If a robot's wrist bends past its limit, a soft stop in the throat of the fork must catch it. There is one above and one below, alike. Sizes in mm from the hinge axis: x forwards, z away from the middle.

- Fork: a flat seat at z = 41 from x = -96.2 forwards, with two M4 threads at x = -87, y = ±9, 9 deep.
- In front of the seat, from x = -80.2, a recess goes down to z = 26. Seat and recess are 30.4 wide, have radii of 5.2 in their back corners, and open into the throat at x = -75.
- The wrist's flank should meet the stop along the line from (-66.5, 28) to (-72.7, 38.5). Across the fork the flank is arched, with a radius of 43 at its front rim, which comes to the upper end of that line.
- Push: 0.83 kN square to that line, from a 53 N m peak on a 64 mm lever.
- It must be replaceable from outside with a hex key. Grease is about.
- 4,000 a year.

The flank pushes the stop backwards and down into the fork. I let the casting take that push and leave the screws only to hold the piece. It is one rubber moulding with a head on the seat and a wedge in the recess.

The wedge fills the recess from x = -80 to the contact line, 30 mm wide. Its face leans by 30.6 degrees, as the flank does when it arrives. But the flank is arched, so it lands on the middle of the face: at the rim, the middle must give by 2.7 mm before the full width bears. The face is 12.2 mm long, so 0.83 kN would be about 2.3 MPa over the full width, and is 4.5 MPa over the middle half. I reckon with the latter. It calls for a hard rubber, 90 Shore A, which it squeezes by about a fifth. The wedge is 13.5 mm thick at its foot, where it stands furthest into the throat, and thins towards the head.

The head is 8 mm thick and reaches back to x = -96. Two 4.5 mm holes take the screws from outside. The edges in the pocket have 5 mm radii and 0.2 mm of play. NBR stands the grease. The slanted step would be awkward to cut from sheet, and 4,000 a year pays for a mould.

CAD program (CadQuery, mm):

```python
"""Wrist buffer."""

import cadquery as cq

CLEAR = {3: 3.4, 4: 4.5, 5: 5.5, 6: 6.6, 10: 11}
WRIST_GAP = 40

WEDGE_SEAT, WEDGE_FLOOR, WEDGE_TOP = 41, 26, 49
WEDGE_HEAD, WEDGE_LEG, WEDGE_SCREWS = (-78, 36, 30), (-70, 20, 30), [(-87, -9), (-87, 9)]  # middle x, length, width
WEDGE_CORNER = 5
WEDGE_FACE = [(-66.5, WEDGE_FLOOR), (-66.5, 28), (-72.7, 38.5), (-76.5, WEDGE_SEAT), (-77, WEDGE_TOP)]


def block(size, start, end):
    """An upright block from start to end, with its two rear corners rounded."""
    x, length, width = size
    return (
        cq.Workplane("XY", origin=(x, 0, start))
        .rect(length, width)
        .extrude(end - start)
        .edges("|Z and <X")
        .fillet(WEDGE_CORNER)
    )


def wrist_buffer():
    """The head lies on the seat and the leg in the recess."""
    profile = (
        cq.Workplane("XZ")
        .polyline([(-100, WEDGE_FLOOR), *WEDGE_FACE, (-100, WEDGE_TOP)])
        .close()
        .extrude(WRIST_GAP, both=True)
    )
    return (
        block(WEDGE_HEAD, WEDGE_SEAT, WEDGE_TOP)
        .union(block(WEDGE_LEG, WEDGE_FLOOR, WEDGE_SEAT))
        .intersect(profile)
        .faces(">Z")
        .workplane(origin=(0, 0, 0))
        .pushPoints(WEDGE_SCREWS)
        .hole(CLEAR[4], WEDGE_TOP - WEDGE_SEAT)
    )


result = wrist_buffer()
```
